Design the seat on which a crusher's tipping hood comes down. Datum: x from the centre, y from the slab's front line, z from the slab.

The base's walls end at z 630: sides x ±740 to ±760, rear y 1955 to 1985. Side liners reach z 642 inside them. The hood's flange lands at z 645, on x ±740 to ±847 from y 1047 back, and across the rear on y 1965 to 1985. Ahead of y 1047 the shaft is lowered in. Cylinder barrels begin at x ±858. Behind y 1985, hinge ears begin at x ±687.

The hood's left flange is cut away round a switch magnet, with M5 screws at x -776, y 1066 and 1144.

The hood's estimated 46 kN m about y 2200 gives 40 kN at the front ends. The rear wall, with only 32 mm left above two 440 mm openings, is pulled rearward by 162 kN at z 275. 100 a year.

Two jobs shape this plate: it seats the hood, and it stiffens the top of a rear wall that has large openings just below.

For the seat it follows the hood's flange, with legs from x 740 to 847 that start at y 1047, behind the shaft's way. The inner edges are flush with the side walls, so the liners pass. The outer edges stay 11 mm from the cylinder barrels.

For the wall it runs on rearward to y 2088, as a tongue 1344 mm wide. The 32 mm strips above the openings would bend easily under the adjuster's pull; a flat plate reaching 103 mm behind the wall is stiff in just that direction. The tongue ends 15 mm short of each hinge ear, to leave room for the ear's weld.

It is laser-cut from S355, welded on, then faced to 15 mm so that the hood sits level. The only holes are the magnet's two M5 threads.

CAD program (CadQuery, mm):

```python
"""Base rear flange. x and y are the brief's; z = 0 is the plate's underside, 630 above the slab."""

import cadquery as cq

WALL = 20
WALL_IN = 740
WALL_OUT = WALL_IN + WALL
AXIS_Y = 850
REAR_IN = 1965  # inner face of the hood's rear wall; the base's is thicker, and starts at 1955
REAR_OUT = REAR_IN + WALL
FOOT_L = 2110
FLANGE_T, FLANGE_OUT, FLANGE_FRONT = 15, 847, 22
NOTCH = 197
HINGE_BOSS = 20
EAR_T = 30
EAR_ROOM = 15
EAR_PLAY = 3  # beside each hinge boss: hood and base are welded apart
EARS_X = (WALL_IN - HINGE_BOSS - EAR_PLAY - EAR_T, WALL_OUT + HINGE_BOSS + EAR_PLAY)
SWITCH_AT = (1105, 674)
MAGNET_X = -776
SWITCH_SCREWS = (-39, 39)


def both_halves(half):
    return half + [(-x, y) for x, y in reversed(half)]


MAGNET_TAPS = [(MAGNET_X, SWITCH_AT[0] + u) for u in SWITCH_SCREWS]

between_ears = EARS_X[0] - EAR_ROOM
half = [(WALL_IN, REAR_IN), (WALL_IN, AXIS_Y + NOTCH), (FLANGE_OUT, AXIS_Y + NOTCH), (FLANGE_OUT, REAR_OUT),
        (between_ears, REAR_OUT), (between_ears, FOOT_L - FLANGE_FRONT)]

result = (
    cq.Workplane("XY")
    .polyline(both_halves(half))
    .close()
    .pushPoints(MAGNET_TAPS)
    .circle(5 / 2)
    .extrude(FLANGE_T)
)
```
